- Side wall of a robot shoulder under water: holds the pitch drive and hangs from a top plate.
- Datum: pitch axis at the wall's outer face; x forward, z up, y inward.
- Reducer on the outer face: 70 mm across, pilot 46.96 x 3, twelve M3 screws on a 63 mm circle, set in a threadlocker that also seals.
- Behind the pilot comes a shaft seal, 47 mm outside and 7 wide, flush with the inner face.
- The arm turns inside, from y = 11.
- Top plate: underside at z = 60, covering x = -45 to 32.
- An oil-filled box closes on the outer face with an O-ring reaching 80.4 mm across. Its M4 screws stand at (±38, 52), (0, 52) and (±34, -37).
- Peak torque 57 N m about the pitch axis.
- Four a year.

Pilot and seal stand one behind the other in the same bore, 3 + 7 mm, so the wall is 10 mm thick. That leaves 1 mm to the turning arm. The bore of 47 mm goes straight through and is bored in one pass, which keeps seal and reducer on one axis.

The outline follows the box's O-ring. It reaches 40.2 mm from the axis, so the wall extends 42 mm down and 45 mm to each side, with the box's five M4 threads outside the ring. The reducer's M3 threads lie inside it and go through to the water, so the threadlocker has to seal them.

The piece is milled from 6061-T6 plate. Two M5 threads, 12 mm deep and 40 mm apart, go into the top edge for the top plate. At peak torque one of them pulls with 57 / 0.04 = 1.4 kN, or 100 MPa in the screw. They stand at x = ±20, between the box's upper screws, so the holes don't meet.

The part in CadQuery (millimetres):

```python
"""Drive cheek."""

import math
import cadquery as cq

REDUCERS = {17: (62, 26, 56), 20: (70, 30, 63)}  # size: diameter, length, bolt circle
CASE_SCREWS = {17: 8, 20: 12}  # M3; they hold 76 and 128 N m
SEAT_T = 10
SEAL_D = 47
YOKE_TOP = 60
YOKE_HALF = 45
YOKE_LOW = 42
YOKE_BOLT = 20
POD_BOLTS = [(-38, 52), (0, 52), (38, 52), (-34, -37), (34, -37)]
PITCHES = {2: 0.4, 2.5: 0.45, 3: 0.5, 4: 0.7, 5: 0.8, 6: 1, 8: 1.25, 12: 1.75}
CORES = {2: 1.6, 2.5: 2.05, 3: 2.5, 4: 3.3, 5: 4.2, 6: 5, 8: 6.8, 12: 10.2}
RUN_OUT = 3  # pitches that a tap drill goes past its thread


def tap(body, points, m, depth, run_out=RUN_OUT):
    """Blind threads, with the tap drill's run-out and point."""
    core, deep = CORES[m] / 2, depth + run_out * PITCHES[m]
    tool = (
        cq.Workplane("XZ")
        .polyline([(0, 0), (m / 2, 0), (m / 2, -depth), (core, -depth), (core, -deep), (0, -deep - core * math.tan(math.radians(31)))])
        .close()
        .revolve(360, (0, 0, 0), (0, 1, 0))
    )
    for p in points:
        body = body.cut(tool.translate(p))
    return body


def seat(body, size):
    """A drive's seat in a wall: the bore for pilot and seal, and the threads."""
    count = CASE_SCREWS[size]
    return (
        body.faces("<Y").workplane(origin=(0, 0, 0))
        .hole(SEAL_D)
        .polarArray(REDUCERS[size][2] / 2, 180 / count, 360, count)
        .hole(3)
    )


def shoulder_cheek():
    """The wall with the top plate's threads, from its outer face at y = 0 inward."""
    wall = (
        cq.Workplane("XZ")
        .center(0, (YOKE_TOP - YOKE_LOW) / 2)
        .rect(2 * YOKE_HALF, YOKE_TOP + YOKE_LOW)
        .extrude(-SEAT_T)
        .edges("|Y and <Z").fillet(8)
        .edges("|Y and >Z").fillet(3)
    )
    return tap(wall, [(x, SEAT_T / 2, YOKE_TOP) for x in (-YOKE_BOLT, YOKE_BOLT)], 5, 12)


result = seat(shoulder_cheek(), 20).pushPoints(POD_BOLTS).hole(4)
```
